This is the upper shell half of a QSFP+ cable plug; it closes over the card, cable and release slider. x runs rearward from the cage's mouth, z up from the nose's underside.

- Nose 18.35 wide, top z = 8.5, tip x = -52.4. The cage's stop tab needs a recess 1.2 deep back to x = -48.2; its key needs the same depth, 2 wide along one edge, to x = -32.2.
- Base joins at z = 6.4, with thread-forming M1.6 screws from below at (-23, 0) and (8, ±6.6). The front screw ends at z = 6.4, the rear ones at z = 9.8.
- Card's top face z = 3.25.
- Cage flaps catch at x = -18.6 with 125 N; slider fingers pass at z = 3.5 to 5.
- Slider bridge at x = 11.3 to 16.4, travel 1.8, inside width 17.28; a strap under it reaches down to z = 9.9.
- Cable sleeves reach z = 8.8 and the boot z = 9.15, to the shell's rear at x = 18.
- Springs, 2 across, lie at y = ±7.5, z = 3.3.
- Tool without side cores; 50,000 a year.

A zinc die casting, nickel-plated, gives the stepped nose and the inside features in one straight-opening tool.

The block behind the panel rises to z = 11.9 and ends at x = 10.3, ahead of the bridge. Behind it the deck drops to z = 9.8, so the strap slides 0.1 mm above it. The deck is 16.8 mm wide, which leaves 0.24 mm beside each arm. Over the boot's groove its roof is still 0.65 mm.

Two blocks hang 1.0 mm below the joint as the upper latch shoulders, 0.4 mm above the slider's fingers. The slider's arms fill the latch recess out to y = 8.15 and the shoulders end at y = 8.7, so a flap bears on only about 0.55 mm of their width. One alone would see 125/(0.55 x 1.0) = 227 MPa, slightly above die-cast zinc's yield of about 210 MPa, and could dent; shared evenly with the base's two shoulders, the load puts 57 MPa on each.

Clamps stop 0.1 mm above the card, so casting tolerance does not bend it. Keepers stand 0.15 mm over the springs. The front boss reaches down to z = 3 and meets the short screw; all three screw holes are cored, with about 3.4 mm of thread.

The model, in FreeCAD:

```python
"""QSFP cover."""

import FreeCAD as App
import Part
from FreeCAD import Vector
from math import pi, radians, tan

SIDES = (1, -1)
DRAFT = 1
OUTER_DRAFT = 0.6
DEEP_DRAFT = 2.2
ROOT_R = 0.3
LABEL_DEPTH, LABEL_R = 0.15, 1.2
PLAY, FIT = 0.15, 0.1  # running and locating clearances, to each side
LEG_D = 4.2
FERRULE_D = 4.8
FERRULE_L = 4
SQUEEZE = 0.25
FERRULE_H, FERRULE_W = FERRULE_D - SQUEEZE, FERRULE_D + SQUEEZE * (pi / 2 - 1)
CARD_T = 1
CARD_LIFT = 2.25
CARD_RELIEF = 0.3
CORE_D, CORE_DEPTH = 1.5, 4.1
THREAD_BOSS_D = 3.4
SPRING_D = 2
SPRING_L = 5.6
Q_W, Q_H, Q_TIP, Q_RECESS = 18.35, 8.5, -52.4, 1.2
Q_STOP = Q_TIP + 4.2
Q_CATCH = Q_STOP + 29.6
Q_KEY_END, Q_KEY_W, Q_RIB_W, Q_FRONT = -32.2, 2, 0.8, -43.9
Q_WINDOW_X, Q_WINDOW_Y = (-50.7, -48.3), (5.3, 7)
Q_SPLIT = 6.4
Q_AXIS = Q_H / 2
Q_HIGH = 11.9
Q_DECK = 9.8
Q_BLOCK, Q_SLOPE, Q_REAR, Q_LABEL_X, Q_LABEL_W = 10.3, 0.9, 18, (1.9, 9.1), 15.2
Q_ROOF = 7.7
Q_ROOM_W = 16.9
Q_PASSAGE_W = 13
Q_FERRULE_X, Q_THROAT, Q_FLANGE_X, Q_FLANGE_W = 1, 8.6, (11.5, 13.2), 11
Q_CLAMPS, Q_CLAMP_Y = [(Q_FRONT, -40), (-27.6, -25.8)], 7.4
Q_FRONT_SCREW, Q_REAR_SCREWS, Q_BOSS_TOP = (-23, 0), [(8, 6.6 * s) for s in SIDES], 3
Q_BOOT = 9.8
Q_T = 0.46
Q_BEND_R = 0.5
CAM_ANGLE = 40
Q_SLIDER_W = 18.2
Q_ARM_H = 2 * (Q_SPLIT - PLAY - Q_AXIS)
Q_FINGER_H = 1.5
Q_JOGGLE = 0.95
Q_CAM_FLAT, Q_SHOULDER_Y, Q_LEAD_OUT = 1, 8.7, 0.9  # the cams lift the cage's flaps 0.4 past the shoulders
Q_TUCK = 0.9
Q_TUCK_GAP = 0.5
Q_CAM_FOOT = Q_CATCH - PLAY
Q_CAM_TOP = Q_CAM_FOOT - Q_JOGGLE / tan(radians(CAM_ANGLE))
Q_TUCK_X = Q_CAM_TOP - Q_CAM_FLAT - Q_TUCK / tan(radians(CAM_ANGLE))
Q_GROOVE_Y = 8.4
Q_GROOVE_Z = Q_AXIS - Q_ARM_H / 2 - PLAY
Q_NOTCH_END, Q_NOTCH_H = Q_TUCK_X - Q_TUCK_GAP, Q_FINGER_H + 0.8  # the arms bear in their grooves before the fingers can
Q_NOTCH_Z = (Q_AXIS - Q_NOTCH_H / 2, Q_AXIS + Q_NOTCH_H / 2)
Q_LANCE_X = (10.2, 15)
Q_SPRING_X, Q_SPRING_Y, Q_SPRING_Z = Q_LANCE_X[0] + Q_BEND_R + Q_T, 7.5, 3.3


def across(width, centre=0):
    return centre - width / 2, centre + width / 2


def grown(span, by):
    return span[0] - by, span[1] + by


def pad(x, y, z, r=0, edge=0, taper=DRAFT, pair=False):
    """A block with the plan x by y at z[0], drafted toward z[1]. r rounds its corners, edge its far edges; pair mirrors it in y."""
    half_x, half_y, height = (x[1] - x[0]) / 2, (y[1] - y[0]) / 2, abs(z[1] - z[0])
    inset = height * tan(radians(taper))
    # The wedge narrows along its own y, which is then turned to z
    block = Part.makeWedge(
        -half_x, 0, -half_y, inset - half_y, inset - half_x,
        half_x, height, half_y, half_y - inset, half_x - inset,
    )
    block.rotate(Vector(0, 0, 0), Vector(1, 0, 0), 90 if z[1] > z[0] else -90)
    block.translate(Vector(sum(x) / 2, sum(y) / 2, z[0]))
    if r:
        corners = [e for e in block.Edges if abs(e.Vertexes[0].Z - e.Vertexes[-1].Z) > 1e-6]
        block = block.makeFillet(r, corners)
    if edge:
        far = [e for e in block.Edges if all(abs(v.Z - z[1]) < 1e-6 for v in e.Vertexes)]
        if not r:
            far = [e for e in far if abs(e.Vertexes[0].Y - e.Vertexes[-1].Y) < 1e-6]
        block = block.makeFillet(edge, far)
    if pair:
        block = Part.makeCompound([block, pad(x, (-y[1], -y[0]), z, r, edge, taper)])
    return block


def pins(places, d, z):
    """Round bosses or holes, d across at z[0] and drafted toward z[1]."""
    height = abs(z[1] - z[0])
    return Part.makeCompound([
        Part.makeCone(
            d / 2, d / 2 - height * tan(radians(DRAFT)), height, Vector(x, y, z[0]), Vector(0, 0, z[1] - z[0])
        )
        for x, y in places
    ])


def cored_holes(places, z):
    return pins(places, CORE_D, (z, z + CORE_DEPTH))


def qsfp_cable_way(body):
    """Seat for the four ferrules, throat, and groove for the boot, sunk into one half."""
    for x, width, height, edge in (
        (grown((Q_FERRULE_X, Q_FERRULE_X + FERRULE_L), 0.25), 2 * FERRULE_W + 0.1, 2 * FERRULE_H, FERRULE_H / 2 - 0.2),
        ((Q_FERRULE_X + 1, Q_REAR), Q_THROAT, Q_THROAT, LEG_D / 2),
        (grown(Q_FLANGE_X, 0.25), Q_FLANGE_W + 0.1, Q_BOOT, 0.7),
        ((Q_FLANGE_X[0] + 1, Q_REAR + 1), Q_BOOT, Q_BOOT, Q_BOOT / 4),
    ):
        body = body.cut(pad(x, across(width + 0.35), (Q_SPLIT, Q_AXIS + height / 2), edge=edge, taper=DEEP_DRAFT))
    return body


def qsfp_lead_outs():
    """A slope ahead of each latch shoulder takes the lifted flap over from the cam."""
    outline = Part.makePolygon([
        Vector(Q_CATCH + FIT, Q_SHOULDER_Y - FIT / 2, Q_GROOVE_Z),
        Vector(Q_CATCH + FIT, Q_W / 2, Q_GROOVE_Z),
        Vector(Q_CATCH - Q_LEAD_OUT, Q_W / 2, Q_GROOVE_Z),
        Vector(Q_CATCH + FIT, Q_SHOULDER_Y - FIT / 2, Q_GROOVE_Z),
    ])
    slope = Part.Face(outline).extrude(Vector(0, 0, Q_SPLIT - Q_GROOVE_Z))
    return Part.makeCompound([slope, slope.mirror(Vector(0, 0, 0), Vector(0, 1, 0))])


def qsfp_cover_outside():
    step = (Q_H + 1, Q_H - Q_RECESS)
    outline = Part.makePolygon([
        Vector(0, -Q_W / 2, Q_H),
        Vector(Q_SLOPE, -Q_W / 2, Q_HIGH),
        Vector(0, -Q_W / 2, Q_HIGH),
        Vector(0, -Q_W / 2, Q_H),
    ])
    slope = Part.Face(outline).extrude(Vector(0, Q_W, 0))
    body = pad((Q_TIP, 2), across(Q_W), (Q_SPLIT, Q_H), r=0.4, edge=0.2, taper=OUTER_DRAFT)
    body = body.fuse(pad((0, Q_BLOCK), across(Q_W), (Q_SPLIT, Q_HIGH), edge=0.4, taper=OUTER_DRAFT))
    body = body.cut(slope)
    body = body.fuse(pad((Q_BLOCK - 1, Q_REAR), across(2 * Q_GROOVE_Y), (Q_SPLIT, Q_DECK), edge=0.4))
    body = body.removeSplitter()
    body = body.cut(pad(Q_LABEL_X, across(Q_LABEL_W), (Q_HIGH, Q_HIGH - LABEL_DEPTH), r=LABEL_R, taper=0))
    # Recess for the cage's stop tab, key step and windows
    body = body.cut(pad((Q_TIP - 1, Q_STOP), (Q_RIB_W - Q_W / 2, Q_W), step, taper=0))
    body = body.cut(pad((Q_TIP - 1, Q_KEY_END), (Q_W / 2 - Q_KEY_W, Q_W), step, taper=0))
    body = body.cut(pad(Q_WINDOW_X, Q_WINDOW_Y, (step[1], Q_SPLIT), r=0.3, pair=True))
    return body.removeSplitter()


card_top = CARD_LIFT + CARD_T
cover = qsfp_cover_outside()
# Inside: bulkhead, card clamps, upper latch shoulders, spring keepers
cover = cover.cut(pad((Q_FRONT + 1, Q_FERRULE_X + 1), across(Q_PASSAGE_W), (Q_SPLIT, Q_ROOF), r=0.5, edge=0.4))
cover = qsfp_cable_way(cover)
cover = cover.fuse(pad((Q_FRONT, Q_FRONT + 1), across(Q_ROOM_W - 0.2), (Q_SPLIT, card_top + CARD_RELIEF)))
cover = cover.removeSplitter()
root = min(cover.Edges, key=lambda e: e.CenterOfMass.distanceToPoint(Vector(Q_FRONT, 0, Q_SPLIT)))
cover = cover.makeFillet(ROOT_R, [root])
for x in Q_CLAMPS:
    cover = cover.fuse(pad(x, (Q_CLAMP_Y, Q_ROOM_W / 2 - 0.1), (Q_SPLIT, card_top + FIT), pair=True))
    cover = cover.removeSplitter()
cover = cover.fuse(
    pad(
        (Q_NOTCH_END + FIT, Q_CATCH),
        (Q_GROOVE_Y - Q_JOGGLE + FIT, Q_SLIDER_W / 2),
        (Q_SPLIT, Q_NOTCH_Z[1]),
        taper=0,
        pair=True,
    )
)
cover = cover.cut(qsfp_lead_outs())
cover = cover.fuse(
    pad(
        (Q_SPRING_X, Q_SPRING_X + SPRING_L - FIT),
        (Q_SPRING_Y - SPRING_D / 2, Q_SPRING_Y),
        (Q_SPLIT, Q_SPRING_Z + SPRING_D / 2 + PLAY),
        pair=True,
    )
)
cover = cover.fuse(pins([Q_FRONT_SCREW], THREAD_BOSS_D, (Q_ROOF, Q_BOSS_TOP)))
cover = cover.cut(cored_holes([Q_FRONT_SCREW], Q_BOSS_TOP))
cover = cover.cut(cored_holes(Q_REAR_SCREWS, Q_SPLIT))

result = cover.removeSplitter()
Part.show(result)
```
